- Top shell of a table-top pump box; it also carries the control board. Datum: box centre, table at z = 0.
- Tub: 70 x 110 mm with 14 mm corners at the seam, z = 41.5. A tongue 1.2 mm inside its outline rises to z = 43.5.
- Tub posts end at z = 30, at (±23, ±44). Screws of 2.9 mm come up through them and reach z = 37.5.
- Board: 62 x 79.5 mm, upper face at z = 38.9, holes for 2.2 mm screws at (-12, -27), (-26, 28), (27, -9.5) and (27.5, 17). A plug is pushed up into it at (-22.5, -36).
- Switch plungers, 3.5 mm: x = 0, y = -35, -17 and 1, up to z = 46.2.
- Five LEDs on the board: y = 17, x = -12 to 12, every 6 mm.
- A key panel, 64.8 x 104.8 x 0.3 mm, covers the top. Its keys are three pillows over the plungers, 14 mm wide and raised 0.6 mm.
- Spilt drinks; key presses up to 10 N.
- 30,000 a year.

Spills decide the edge. A lip 1.1 mm thick and 2.2 mm deep goes down outside the tub's tongue, so water would have to climb to get in. The top carries no screws, and its three 10 mm key holes lie under the closed panel. The panel sits in a recess 0.3 mm deep, which guards its edge against peeling.

The lid is moulded in ABS, 2 mm thick. Four bosses reach down to the posts at z = 30, and the screws get 7.5 mm of thread in them. Four short bosses carry the board at z = 38.9, so the switches stand at a fixed height under the panel, whatever the tub does. A 2 mm pin at (-22.5, -39) backs the board where the plug is pushed in.

Each LED has its own well with a 2.8 mm bore, which ends 1.5 mm above the board. Without the wells, a lit LED would also glow through its neighbours' openings.

CAD program (CadQuery, mm):

```python
"""Lid."""

import math
import cadquery as cq

DRAFT = 1
BOX_W, BOX_L, BOX_H, BOX_R = 70, 110, 46, 14
BOX_DRAFT = 1.5
BOX_WALL = 2.4
FILM, LID = 0.3, 2
SEAM_Z, LIP = 41.5, 1.1                                      # the lid's lip goes down outside a tongue on the tub, so that a spill runs off
LID_TOP = BOX_H - FILM
LID_UNDER = LID_TOP - LID
KEY_PITCH = 18
KEY_FIRST = -35
EMBOSS = 0.6
KEY_HOLE, KEY_GAP = 10, 0.1                                  # in the lid under a pillow, and between pillow and plunger
KEYS = {name: KEY_FIRST + k * KEY_PITCH for k, name in enumerate(("power key", "force key", "speed key"))}
POSTS = [(x, y) for x in (-23, 23) for y in (-44, 44)]
POST_TOP = 30
BOSS_D = 6.2
PILOT = 2.3
SMALL_BOSS_D = 4.8
SMALL_PILOT = 1.7
SWITCH_H = 7.3
BOARD_TOP = LID_TOP + EMBOSS - KEY_GAP - SWITCH_H
BOARD_SCREWS = [(-12, -27), (-26, 28), (27, -9.5), (27.5, 17)]
BOARD_REST, REST_D = (-22.5, -39), 2                         # backs the board behind the valve connector
LAMPS = [(x, 17) for x in range(-12, 13, 6)]                 # LEDs for level and charge, which shine through the smoked key panel
LAMP_WELL, LAMP_D, LAMP_GAP = 5, 2.8, 1.5                    # a well keeps the light of each apart


def slope(degrees):
    return math.tan(math.radians(degrees))


def bore(at, along, d, depth, draft=0.5):
    """A cored hole, d at its mouth."""
    return cq.Solid.makeCone(d / 2, d / 2 - depth * slope(draft), depth, cq.Vector(*at), cq.Vector(*along))


def seam_plan(inset):
    """The box's outline at its seam, where it is widest, or so much further in."""
    return cq.Sketch().rect(BOX_W - 2 * inset, BOX_L - 2 * inset).vertices().fillet(BOX_R - inset)


lid = (
    cq.Workplane("XY", origin=(0, 0, SEAM_Z))
    .placeSketch(seam_plan(0))
    .extrude(BOX_H - SEAM_Z, taper=BOX_DRAFT)
    .faces(">Z")
    .edges()
    .fillet(0.8)
)
lid = lid.cut(
    cq.Workplane("XY", origin=(0, 0, SEAM_Z))
    .placeSketch(seam_plan(LIP))
    .extrude(LID_UNDER - SEAM_Z, taper=BOX_DRAFT)
)
lid = lid.cut(cq.Workplane("XY", origin=(0, 0, LID_TOP)).placeSketch(seam_plan(BOX_WALL)).extrude(FILM))

for (x, y), d, pilot, end in [*[(p, BOSS_D, PILOT, POST_TOP) for p in POSTS], *[(p, SMALL_BOSS_D, SMALL_PILOT, BOARD_TOP) for p in BOARD_SCREWS]]:
    lid = lid.union(bore((x, y, LID_UNDER), (0, 0, -1), d + 0.2, LID_UNDER - end))
    lid = lid.cut(bore((x, y, end), (0, 0, 1), pilot + 0.05, LID_UNDER + 0.6 - end))
lid = lid.union(bore((*BOARD_REST, LID_UNDER), (0, 0, -1), REST_D, LID_UNDER - BOARD_TOP))

lid = lid.cut(
    cq.Workplane("XY", origin=(0, 0, SEAM_Z))
    .pushPoints([(0, y) for y in KEYS.values()])
    .circle(KEY_HOLE / 2)
    .extrude(BOX_H - SEAM_Z)
)

for x, y in LAMPS:
    lid = lid.union(bore((x, y, LID_UNDER), (0, 0, -1), LAMP_WELL, LID_UNDER - BOARD_TOP - LAMP_GAP))
    lid = lid.cut(bore((x, y, BOARD_TOP), (0, 0, 1), LAMP_D, LID_TOP - BOARD_TOP, DRAFT))

result = lid
```
